Datum: the floor under the middle of a robot vacuum's wheel axle; x right, y forward, z up, in mm.
- Closes the underside ahead of the brush, carries a 330 g battery (74 × 43, standing on z 12.6) and holds two charging contacts, 12 × 14, at (±48, 95), and the socket of their lead, 8 × 6, at (-28, 104.5).
- Chassis: flat underside at z 19; four posts, 5 across, end at z 14 at (±66, 57) and (±50, 112), with 1.8 holes.
- Leads up to 5.2 thick run above it.
- Openings for: a caster swivelling within radius 17 about (0, 118); a side brush hub, 13 across, at (100.2, 86.3); a 16 mm carpet sensor at (-78, 82); a loudspeaker at (-70, 101).
- Behind it the brush opening starts at y 47.5, and a brush guard with its front edge at y 43.4 hangs down to z 5, or to z 3 when the brush is lifted off the floor and drops.
- Wheel wells fill |x| > 89 up to y 73.5. The bumper comes in to radius 134.
- It slides over 15 mm sills with up to 35 N on it.
- 50,000 a year.

The cover is a tray, a skid plate and a contact carrier in one, so I mould it in PC-ABS, which stands knocks and takes all the openings in one shot.

The floor is 2.6 thick with its underside at z 10. The 1.7 rim reaches the chassis at z 19 and leaves 6.4 for the leads. At the front the underside rises at 34 degrees, so a sill lifts the nose instead of stopping it. Two ribs, 2.4 wide at x ±20, go down to z 2. Ribs to z 5.2 would be almost level with the brush guard while the brush stands on the floor, but on a sill the brush drops, and the guard would then hang 2.2 below them and catch. With the ribs at z 2 it hangs 1 above their feet, enough for the 7 degrees or so that the body can tilt on a 15 mm sill before its tail meets the floor. Their feet stand right beside the rear rim, which passes the load into the chassis.

Screw heads sit in 5 mm recesses and don't scrape. Each contact has two slots with a bridge between them; its legs pass through and fold over, without screws. Nineteen 2.5 holes let the sound out. Two low ribs locate a socket for the contacts' lead.

CAD program (FreeCAD, mm):

```python
"""Bottom cover."""

import math
import FreeCAD as App
import Part
from FreeCAD import Vector

THICK = 2.6
DRAFT = 0.6
GLUE = 0.1
FLOOR_Z = 19  # underside of the chassis floor
BELLY_Z = 10
RAMP_R, RAMP_SLOPE, SKIDS_X, SKID_Z = 124, 34, (-20, 20), 2  # lift the nose and the dropped brush over a sill
RIM_R = 132


def polar(r, angle, at=(0, 0)):
    return at[0] + r * math.cos(math.radians(angle)), at[1] + r * math.sin(math.radians(angle))


def pair(x, *rest):
    return [(-x, *rest), (x, *rest)]


WELL_X = 91  # inner face of the wheel well
CASTER_Y = 118
CASTER_R = 17
BRUSH_OPENING = (-8, 47.5)
SIDE_AT = (100.2, 86.3)
COVER_SCREWS, COVER_SEAT_Z = [*pair(66, 57), *pair(50, 112)], 14
CONTACTS = pair(48, 95)
CONTACT = (12, 14, 0.4)
CARPET_AT, CARPET_D = (-78, 82), 16
SPEAKER_AT = (-70, 101)
CONTACT_SOCKET, CONTACT_SOCKET_AT = (8, 6, 5), (-28, 104.5)
SHEET = 400  # more than any piece


def taper(length, draft):
    return length * math.tan(math.radians(draft))


def boss(d, z0, z1, places, draft=DRAFT):
    return [Part.makeCone(d / 2, d / 2 - taper(z1 - z0, draft), z1 - z0, Vector(x, y, z0)) for x, y in places]


def bore(d, z0, z1, places):
    return [Part.makeCylinder(d / 2, z1 - z0, Vector(x, y, z0)) for x, y in places]


def across(points, x0, x1):
    """An outline of (y, z) drawn along x."""
    corners = [Vector(x0, y, z) for y, z in points]
    return Part.Face(Part.makePolygon([*corners, corners[0]])).extrude(Vector(x1 - x0, 0, 0))


def ahead(points, y0, y1):
    """An outline of (x, z) drawn along y."""
    corners = [Vector(x, y0, z) for x, z in points]
    return Part.Face(Part.makePolygon([*corners, corners[0]])).extrude(Vector(0, y1 - y0, 0))


def notch(at, angle, length, r0, r1):
    """A round-ended notch that runs out at an angle, of radius r0 at the belly and r1 at the floor."""
    height = FLOOR_Z - BELLY_Z
    end = Part.makeCone(r0, r1, height, Vector(0, 0, 0), Vector(0, 0, 1), 180)
    end.rotate(Vector(0, 0, 0), Vector(0, 0, 1), 90)
    run = across([(-r0, 0), (r0, 0), (r1, height), (-r1, height)], 0, length)
    place = App.Placement(Vector(at[0], at[1], BELLY_Z), App.Rotation(Vector(0, 0, 1), angle))
    return end.fuse(run).transformed(place.toMatrix())


def grille(at):
    return [at, *[polar(r, 360 * k / holes, at) for r, holes in ((3.8, 6), (7.4, 12)) for k in range(holes)]]


BELLY_TOP = BELLY_Z + THICK


def belly_body(under=0, rise=0):
    low, start = BELLY_Z + rise, RAMP_R + rise / 8
    height = FLOOR_Z - low
    top = start + height / math.tan(math.radians(RAMP_SLOPE))
    lean = taper(height, 2)
    rim = RIM_R + 1.5 - under
    x = WELL_X - 2.5 - under
    front = BRUSH_OPENING[1] + 0.3 + under
    side = 74 + under
    middle = ahead([(-x + lean, low), (x - lean, low), (x, FLOOR_Z), (-x, FLOOR_Z)], 0, SHEET)
    middle = middle.common(across([(front + lean, low), (100, low), (100, FLOOR_Z), (front, FLOOR_Z)], -SHEET, SHEET))
    wide = across([(side + lean, low), (SHEET, low), (SHEET, FLOOR_Z), (side, FLOOR_Z)], -SHEET, SHEET)
    body = middle.fuse(wide).removeSplitter()
    body = body.common(Part.makeCone(rim - lean, rim, height, Vector(0, 0, low)))
    return body.common(Part.makeCone(start, top, height, Vector(0, 0, low)))


# Closes the battery well and carries the charging contacts
cover = belly_body().cut(belly_body(1.7, THICK))

skid = across([(49, BELLY_Z), (49.2, SKID_Z), (52, SKID_Z), (70, BELLY_Z)], -SHEET, SHEET)
skids = []
for x in SKIDS_X:
    tip = 1.2 - taper(BELLY_Z, 2)
    skids.append(skid.common(ahead([(x - tip, 0), (x + tip, 0), (x + 1.2, BELLY_Z), (x - 1.2, BELLY_Z)], -50, 150)))
cover = cover.fuse(skids).removeSplitter()

depth = FLOOR_Z - BELLY_Z
cover = cover.cut(notch((0, CASTER_Y), 90, 30, CASTER_R + 1 - taper(depth, DRAFT), CASTER_R + 1))
cover = cover.cut(notch(SIDE_AT, 40, 30, 8.5, 8.5 + taper(depth, 1)))

cover = cover.fuse(boss(8.4, BELLY_TOP, COVER_SEAT_Z, COVER_SCREWS)).removeSplitter()
cover = cover.cut(bore(5, BELLY_Z, COVER_SEAT_Z - 1.6, COVER_SCREWS))
cover = cover.cut(bore(2.5, BELLY_Z, COVER_SEAT_Z, COVER_SCREWS))

sx, sy = CONTACT_SOCKET_AT
rib_w = CONTACT_SOCKET[0] - 2
gap = CONTACT_SOCKET[1] + GLUE
rib_t = (CONTACT_SOCKET[1] + 2.6 - gap) / 2
ribs = [Part.makeBox(rib_w, rib_t, 1, Vector(sx - rib_w / 2, y, BELLY_TOP)) for y in (sy - gap / 2 - rib_t, sy + gap / 2)]
cover = cover.fuse(ribs).removeSplitter()

cover = cover.cut(bore(CARPET_D + 0.6, BELLY_Z, BELLY_TOP, [CARPET_AT]))
cover = cover.cut(bore(2.5, BELLY_Z, FLOOR_Z, grille(polar(2, -55, SPEAKER_AT))))

slots = []
for x, y in CONTACTS:
    for side in (-1, 1):
        slot = [(x + side * (CONTACT[0] / 2 + dx), z) for dx, z in ((-0.7, BELLY_Z), (1.4, BELLY_Z), (1.4, BELLY_TOP), (-0.7, BELLY_TOP), (-0.1, BELLY_TOP - 0.6), (-0.1, BELLY_Z + 0.6))]
        slots.append(ahead(slot, y - CONTACT[1] / 2 - 0.2, y + CONTACT[1] / 2 + 0.2))
cover = cover.cut(slots)

result = cover.removeSplitter()
Part.show(result)
```
